Each corner of a farm cart has an oval lamp, 70 x 35 mm and 22 mm deep, hung below a steel beam where posts and branches can strike it. Taking the lamp's centre on its mounting face as datum, the beam's flat underside is 32 mm above and runs from 9 mm in front to 31 mm behind; the lamp has two M4 screws 49 mm apart on its long axis, put in from the front, and a 10 mm lead outlet in the middle of its back. The part that carries and guards it should stand 200 N on its lower front edge, outdoors; 800 a year.

Support and guard can be one folded piece: an upright plate for the lamp, and a shelf turned forward beneath it. It is cut from 3 mm S355, folded once, and welded to the beam by its top edge.

The shelf reaches 39 mm forward, 17 mm past the lens, so a post or branch from below meets steel first. It lies 4.5 mm under the lamp. At 105 mm wide the bracket also covers the lamp's ends, and the shelf's corners are rounded.

A push of 200 N on the shelf's edge bends the plate most at the beam: 200 N x 55 mm is 11 N m, or about 70 MPa. As 3 mm gives an M4 thread only about four turns, two 5.4 mm holes take clinch nuts, so the lamp can be changed from the front. The 11 mm hole between them passes the lead outlet.

CAD program (CadQuery, mm):

```python
"""Lamp bracket."""

import cadquery as cq

CLINCH_HOLE = {4: 5.4, 5: 6.4, 6: 8.7}  # for clinch nuts, where the sheet is thinner than the screw
TRAY_Z = 545
C = 3
BEAM_Z = TRAY_Z - C
LAMP_Y = 606
LAMP_Z = 510
LAMP_PITCH = 49
LAMP_BRACKET_W, LAMP_SHELF_Z, LAMP_SHELF_Y = 105, 485, 645

# y and z from the lamp's centre
back, top = C, BEAM_Z - LAMP_Z
shelf, edge = LAMP_SHELF_Z - LAMP_Z, LAMP_Y - LAMP_SHELF_Y

bracket = (
    cq.Workplane("YZ")
    .moveTo(back, top)
    .lineTo(back, shelf + 2 * C)
    .tangentArcPoint((back - 2 * C, shelf), relative=False)
    .lineTo(edge, shelf)  # the shelf guards the lamp
    .lineTo(edge, shelf + C)
    .lineTo(back - 2 * C, shelf + C)
    .tangentArcPoint((back - C, shelf + 2 * C), relative=False)
    .lineTo(back - C, top)
    .close()
    .extrude(LAMP_BRACKET_W / 2, both=True)
    .edges("|Z")
    .edges("<Y")
    .fillet(8)
)

bracket = (
    bracket.faces(">Y")
    .workplane(origin=(0, 0, 0))
    .pushPoints([(-LAMP_PITCH / 2, 0), (LAMP_PITCH / 2, 0)])
    .hole(CLINCH_HOLE[4])
    .faces(">Y")
    .workplane(origin=(0, 0, 0))
    .pushPoints([(0, 0)])
    .hole(11)
)

result = bracket
```
